In a laboratory oven a hot chamber stands on low supports beside an upright sheet partition. This part keeps the chamber's top from rocking sideways. It carries no weight.

- Chamber side: a level rib face, 12 mm wide, with an M5 thread 70 mm from the partition. The rib ends 50 mm from the partition.
- The thread may lie up to 2 mm off, along the partition.
- Partition side: a 4.8 mm hole for an ST4.2 tapping screw, 14 mm above the rib's face. The screw is driven from the far side, so this part must hold its thread.
- 50 mm of soft insulation lies above the rib.
- The rib runs at about 200 °C and the partition near room temperature. Hot, the rib rises by 1.2 mm.
- Heat passed to the partition: 2 W at most.
- 1,200 are needed each year.

A strap that is stiff along its length but soft up and down holds the chamber sideways and lets it rise.

I cut it from 1.5 mm stainless 304, 20 mm wide, with one bend. Both its ends are held, so over the free 50 mm its stiffness is at most 12 × 193,000 × 5.6 / 50³ = 104 N/mm, and a rise of 1.2 mm loads the thin partition with up to 125 N. That force runs in the sheet's own plane, where the sheet bears it easily. The strap's bending stress could reach 3 × 193,000 × 1.5 × 1.2 / 50² = 417 MPa, and 304 yields at about 210 MPa, so the strap may take a slight set when first heated. The rise limits that set, and the strap still holds the chamber sideways. A 3 mm strap would be eight times as stiff.

The small section also keeps heat back: 16 W/m K × 30 mm² × 175 K / 50 mm = 1.7 W.

The strap runs 80 mm from the partition, 10 mm past the rib's thread. Its slot, 9 x 5.5 mm, lies along the partition and gives an M5 bolt 2 mm either way.

The upright leg is 22 mm high. Its 3.3 mm pilot hole takes the tapping screw's thread, so no nut has to be held behind the partition.

The model, in build123d:

```python
"""Stay. Steadies the chamber's top against the partition; thin, so that it passes little heat."""

from build123d import *

CORNER_R = 6
PILOT = 3.3
CLEAR = {4: 4.5, 5: 5.5, 6: 6.6}
STAY_T, STAY_W, STAY_LEG, STAY_TAP, STAY_END = 1.5, 20, 22, 20, 10
STAY_SCREW_H = 14
STAY_SLOT = 9
WOOL_T = 50
X = Vector(1, 0, 0)
Z = Vector(0, 0, 1)


def at(point, axis, across=None):
    """A place whose z runs along axis. On an upright face its y points up, unless across gives its x."""
    return Plane(point, x_dir=across or (X if abs(axis.Z) > 0.9 else Z.cross(axis)), z_dir=axis).location


def fold(corner, inward, up, length, leg, t, r=None, ear=0, mitre=False):
    """A square bend with its leg. corner: the middle of the sharp outer edge; ear: how far the leg runs past each end of the bend."""
    outer, half = (r or t) + t, length / 2 + ear
    tip = half - (leg - outer) * mitre
    with BuildPart() as flange:
        with BuildSketch(Plane(corner, x_dir=inward, z_dir=inward.cross(up))):
            with Locations((outer, outer)):
                Circle(outer)
                Circle(outer - t, mode=Mode.SUBTRACT)
            Rectangle(outer, outer, align=Align.MIN, mode=Mode.INTERSECT)
        extrude(amount=length / 2, both=True)
        with BuildSketch(Plane(corner, x_dir=up.cross(inward), z_dir=inward)):
            Polygon((-half, outer), (half, outer), (tip, leg), (-tip, leg), align=None)
        extrude(amount=t)
    return flange.part


with BuildPart() as stay:
    with BuildSketch() as strap:
        with Locations((-2 * STAY_T, 0)):
            Rectangle(WOOL_T + STAY_TAP + STAY_END - 2 * STAY_T, STAY_W, align=(Align.MAX, Align.CENTER))
        fillet(strap.vertices().group_by(Axis.X)[0], CORNER_R)
        with Locations((-WOOL_T - STAY_TAP, 0)):
            SlotOverall(STAY_SLOT, CLEAR[5], rotation=90, mode=Mode.SUBTRACT)
    extrude(amount=STAY_T)
    add(fold((0, 0, 0), -X, Z, STAY_W, STAY_LEG, STAY_T))
    with Locations(at((0, 0, STAY_SCREW_H), X)):
        Hole(PILOT / 2)

result = stay.part
```
